We want a ring that turns with a spindle at up to 2,000 rpm and keeps chips out of the gap behind it. It slides from the front onto a 45 mm shaft, ground to 44.97 mm, up to a shoulder where the shaft grows to 48 mm; that shoulder is the datum. A fixed cap surrounds the shaft there. Its front face is 5 mm ahead of the datum and 60 mm across. It has a recess 52.6 mm wide and 5.5 mm deep, so the recess floor lies 0.5 mm behind the datum. Spanner flats on the shaft start 23 mm ahead and must stay free. The ring must not touch the cap, and it has to come off for a change of seal. Coolant hits it all day. Make 200 a year.

A chip should have to turn corners, so the ring gets a tongue that runs inside the cap's recess. The tongue is 52 mm across, which leaves 0.3 mm all round, and 5.5 mm long. With its end on the shaft's shoulder, both the tongue's end and the flange stay 0.5 mm off the cap.

The flange is 60 mm across, to cover the cap's whole face, and 11.5 mm thick, which gives a radial M4 set screw enough metal. That screw holds the ring against the shoulder and lets it come off again. The front tapers over 3.5 mm, so that chips slide outwards. At 17 mm overall it ends 6 mm short of the spanner flats.

It carries no load, so I turn it from 6061 aluminium, bore and tongue together, and anodise it against coolant.

The model, in FreeCAD:

```python
"""Labyrinth ring. z runs back from its front face; the shaft's shoulder, the datum, is at z = 17."""

import FreeCAD as App
import Part
from FreeCAD import Vector

BOSS_D = 60
RING_L = 11.5
RING_CONE = 3.5
TONGUE_D, TONGUE_L, RING_SCREW_AT = 52, 5.5, 7.5
BODY_D = 45


def section(points):
    """Half section of a turned piece, from (radius, z)."""
    return Part.Face(Part.makePolygon([Vector(r, 0, z) for r, z in points + points[:1]]))


r, bore, end = BOSS_D / 2, BODY_D / 2, RING_L + TONGUE_L
ring = section([(bore, 0), (bore + 1, 0), (r, RING_CONE), (r, RING_L), (TONGUE_D / 2, RING_L), (TONGUE_D / 2, end), (bore, end)]).revolve(Vector(0, 0, 0), Vector(0, 0, 1), 360)
ring = ring.cut(Part.makeCylinder(4 / 2, r / 2, Vector(-r, 0, RING_SCREW_AT), Vector(1, 0, 0)))  # M4

result = ring
Part.show(result)
```
